Mud and hose water must stay out of a pedal's bearings where the spindle enters the body, while the body turns freely. Taking the body's end face as datum, the body offers a 17 mm bore and an outside of 20.4 with a rounded edge; the spindle is 12.6 mm across there, flares out from 2.5 mm outside the face, and has a spanner hexagon that starts at 3.3 and turns against the body. The space inside holds grease. The yearly need is 200,000.

One piece of nitrile rubber can grip the body and wipe the spindle, and it stands grease. It is compression moulded.

A sleeve reaches 3.5 mm into the bore. It is 17.6 across, so it is squeezed 0.3 all round and holds without glue; a chamfer helps it in. A collar 18.8 across lies on the body's end face and sets the depth. It tapers to 17 at its outer end, 3 mm out, which leaves 0.3 to the hexagon.

The lip is 12.0 across on a 12.6 spindle. It touches on a flat only 0.4 wide, between 2.1 and 2.5 from the face, so that drag stays low and it runs on the cylinder just before the flare. The rubber behind it slopes back to the sleeve, which lets the lip flex.

The model, in CadQuery:

```python
"""Seal. A sleeve in the neck's mouth, a collar outside it, and a lip on the spindle."""

import cadquery as cq

NECK_END = 46
NECK_BORE = 17
COLLAR_D = 12.6
SEAL_D, SEAL_END_D, SEAL_END, SEAL_SLEEVE, SEAL_FIT, LIP_FIT = 18.8, 17, 49, 3.5, 0.3, 0.3

top, sleeve, lip = SEAL_END - NECK_END, NECK_BORE / 2 + SEAL_FIT, COLLAR_D / 2 - LIP_FIT
seal = (
    cq.Workplane("XZ")
    .polyline([
        (sleeve - 1.3, -SEAL_SLEEVE), (sleeve - 0.5, -SEAL_SLEEVE), (sleeve, 0.8 - SEAL_SLEEVE), (sleeve, 0),
        (SEAL_D / 2, 0), (SEAL_END_D / 2, top),
        (lip + 0.4, top), (lip, top - 0.5), (lip, top - 0.9), (sleeve - 1.4, top - 2),
    ])  # sleeve and lip
    .close()
    .revolve(360, (0, 0, 0), (0, 1, 0))
)

result = seal
```
